- Closes the open end of a robot's shoulder housing, over a servo motor and its cables.
- Datum: the shoulder axis and the housing's end face, x to the rear, z up.
- The face is a ring 174 mm across with a chin at its rear, which reaches 124 mm below the axis. A gasket, 1.25 mm thick when squeezed, lies on it.
- M5 threads at (39, 68), (-78, 3), (-19, -76) and (78, -82).
- The motor's body, within a 120 mm circle, stands 36 mm out of the face. Its encoder, 70 mm square, stands 64 mm out.
- A spare cable window, 22 x 34 mm at (54, -94), must stay covered but not blocked.
- No load beyond knocks. Carton dust and oil mist outside.
- 300 a year; taken off for service with a hex key.

With the motor standing 64 mm out of the housing, a flat lid won't do. I make a shell 75 mm deep, which leaves about 7 mm over the encoder once the gasket is in. Its outline follows the housing, chin included, so the cable way stays roomy. Beyond 37 mm it tapers to a 129 mm end face, because only the small encoder is left to cover.

At 300 a year this shape suits a sand casting, and aluminium A356 keeps it light to lift off. The walls are about 5 mm and drafted. The rim is faced for the gasket.

The screws sit inside the outline, so each gets a round-bottomed flute, 12 mm wide at its foot and open outward, where a key can reach. The foot under each flute is 8 mm thick. A 10 mm spot face, 2 mm deep, gives the 8.5 mm head a flat seat.

CAD program (FreeCAD, mm):

```python
"""Shoulder cover. The shoulder axis is y, with x to the rear and z up; the rim lies at y = -100, and the shell reaches from there to y = -175."""

import math
import FreeCAD as App
import Part
from FreeCAD import Vector

DRAFT = 1.1
STOCK = 2.5
CLEARANCE = {3: 3.4, 4: 4.5, 5: 5.5, 6: 6.6, 8: 9, 10: 11}
BARREL = 174
BARREL_Y = (-100, 90)
CHIN_DROP, CHIN_FRONT = 124, 30  # the cable way under the shoulder cover
COVER_Y, COVER_FACE, COVER_CHIN, COVER_WALL = (-137, -175), 129, (100, 42), 5
COVER_CIRCLE, COVER_SCREW_ANGLES, COVER_CHIN_SCREW, COVER_FOOT = 157, (60, 178, 256), (78, -82), 8
COVER_SPOT_FACE = (10, 2)  # under each screw's head, in the floor of its flute
X, Y = Vector(1, 0, 0), Vector(0, 1, 0)


def polar(radius, angle):
    return radius * math.cos(math.radians(angle)), radius * math.sin(math.radians(angle))


def on_side(point, y=0):
    return Vector(point[0], y, point[1])


def lean(depth):
    """What the draft takes off a wall of that depth."""
    return abs(depth) * math.tan(math.radians(DRAFT))


def outline(corners, y):
    """A wire across y through corners (x, z, radius)."""
    points, ends = [on_side(c, y) for c in corners], []
    for k, (corner, point) in enumerate(zip(corners, points)):
        back = (points[k - 1] - point).normalize()
        on = (points[(k + 1) % len(points)] - point).normalize()
        radius, half = corner[2], back.getAngle(on) / 2
        reach = radius / math.tan(half)
        middle = (back + on).normalize() * (radius / math.sin(half) - radius)
        ends.append((point + back * reach, point + middle, point + on * reach))
    edges = []
    for here, then in zip(ends, ends[1:] + ends[:1]):
        edges.append(Part.Arc(*here).toShape())
        if (then[0] - here[-1]).Length > 1e-4:
            edges.append(Part.LineSegment(here[-1], then[0]).toShape())
    return Part.Wire(edges)


def shoulder_outline(y, d, drop, front):
    """The shoulder's circle, with the chin that hangs from its rear."""
    r = d / 2
    leaves = r * math.tan(math.radians(35))
    knee = (front - 30, -leaves - (r + front - 30) * math.tan(math.radians(20)))
    corners = ((r, r, r), (-r, r, r), (-r, -leaves, r), (*knee, 30), (front, -drop, 12), (r, -drop, (r - front) * 0.55))
    return outline(corners, y)


COVER_SCREWS = (*(polar(COVER_CIRCLE / 2, a) for a in COVER_SCREW_ANGLES), COVER_CHIN_SCREW)


def cover_form(wall):
    """The cover's drafted body, less that wall, with the edge of its face rounded."""
    rim, (shoulder, face) = BARREL_Y[0] + STOCK, COVER_Y
    slant, narrower = wall * 0.3, 1.5 * lean(shoulder - rim)
    sections = ((rim, BARREL - 2 * wall, CHIN_DROP - wall, CHIN_FRONT + wall / 2),
                (shoulder + slant, BARREL - 2 * wall - 2 * narrower, CHIN_DROP - wall - narrower, CHIN_FRONT + wall / 2 + 1),
                (face + wall, COVER_FACE - 1.2 * wall, COVER_CHIN[0] - 0.6 * wall, COVER_CHIN[1]))
    form = Part.makeLoft([shoulder_outline(*section) for section in sections], True, True)
    end = min(form.Faces, key=lambda f: f.CenterOfMass.y)
    return form.makeFillet(3, end.Edges)


def scallop(point, width, y, length):
    """A round-bottomed flute along the cover's wall, open outward, that widens toward the cover's face."""
    outward = 0 if point == COVER_CHIN_SCREW else math.degrees(math.atan2(point[1], point[0]))
    r = width / 2 + lean(length)
    bottom = Part.makeCone(r, width / 2, length, Vector(0, 0, 0), Vector(0, 0, 1), 180)
    section = Part.makePolygon([Vector(-r, 0, 0), Vector(r, 0, 0), Vector(width / 2, 0, length),
                                Vector(-width / 2, 0, length), Vector(-r, 0, 0)])
    flute = bottom.fuse(Part.Face(section).extrude(Vector(0, -30, 0))).removeSplitter()
    turn = App.Rotation(Y, 90 - outward) * App.Rotation(X, -90)
    return flute.transformed(App.Placement(on_side(point, y - length), turn).toMatrix())


def cover_skin():
    skin = cover_form(0)
    for point in COVER_SCREWS:
        skin = skin.cut(scallop(point, 12, BARREL_Y[0] - COVER_FOOT, BARREL_Y[0] - COVER_Y[1]))
    return skin


def cover_casting():
    rim, length = BARREL_Y[0] + STOCK, BARREL_Y[0] - COVER_Y[1] + STOCK
    room = cover_form(COVER_WALL)
    for point in COVER_SCREWS:
        room = room.cut(scallop(point, 12 + 2 * COVER_WALL - 2, rim, length))
    return cover_skin().cut(room)


cover = cover_casting()

# rim, machined flat
cover = cover.cut(Part.makeBox(BARREL + 20, STOCK + 1, BARREL / 2 + CHIN_DROP + 20,
                               Vector(-BARREL / 2 - 10, BARREL_Y[0], -CHIN_DROP - 10)))

# cover screws and their seats
for p in COVER_SCREWS:
    start = on_side(p, BARREL_Y[0] - COVER_FOOT - 1)
    cover = cover.cut(Part.makeCylinder(CLEARANCE[5] / 2, COVER_FOOT + 1, start, Y))
    cover = cover.cut(Part.makeCylinder(COVER_SPOT_FACE[0] / 2, COVER_SPOT_FACE[1] + 1, start, Y))

result = cover
Part.show(result)
```
